- Holds a 25 g camera behind the nose wall of a drone's body.
- Datum: the lens axis, seen from the front.
- The camera's 24 mm barrel passes through. Its two ears lie against the back, with M3 screws from behind at (±20, 0).
- Two M3 screws come through the nose wall from outside at (±42, 15). No hand can reach a nut behind them.
- A foam gasket lies between bracket and wall.
- Room: the body's floor is 18 mm below the axis, and a plate lies 30 mm above it.
- Rotor vibration, damp air. 200 a year.

Both pairs of screws need threads in the bracket, since there is no access for nuts. That sets the thickness: 3 mm of aluminium gives six turns of an M3 thread, plenty to carry a 25 g camera. Turns alone don't keep a screw from shaking loose, so all four are set with medium threadlocker. A little goes into the bracket's holes, not on the screws, as it can crack the ABS of the wall and the camera's ears.

Everything lies in one plane, so the bracket is cut flat from 6061 sheet and its four small holes are tapped. It needs no bend.

The outline is 96 mm wide and reaches from 15.5 mm below the lens axis to 21 mm above it, inside the room between floor and plate. It is widest at the top, where the wall screws are, and tapers below them to follow the camera's ears. The corners are rounded 4 mm. The lens hole is 24.5 mm, which leaves 0.25 mm all round the barrel.

The part in CadQuery (millimetres):

```python
"""Camera bracket."""

import cadquery as cq

CAMERA_Z, CAMERA_D, CAMERA_SCREW, CAMERA_EAR, CAMERA_PLATE = 464, 24, (42, 479), (20, 2), 3


def mirrored(half):
    """A closed outline from its half on the +x side."""
    return [*half, *((-x, y) for x, y in reversed(half))]


def camera_plate(lens, screw, thickness, ears=()):
    x, y = CAMERA_SCREW[0], CAMERA_SCREW[1] - CAMERA_Z
    return (
        cq.Workplane("XY")
        .polyline(mirrored([(CAMERA_EAR[0] + 6, -15.5), (x + 6, y - 8), (x + 6, y + 6)]))
        .close()
        .extrude(thickness)
        .edges("|Z")
        .fillet(4)
        .faces(">Z")
        .workplane(origin=(0, 0, 0))
        .hole(lens)
        .pushPoints([(-x, y), (x, y), *ears])
        .hole(screw)
    )


def make_camera_bracket():
    return camera_plate(CAMERA_D + 0.5, 3, CAMERA_PLATE, [(s * CAMERA_EAR[0], 0) for s in (-1, 1)])


result = make_camera_bracket()
```
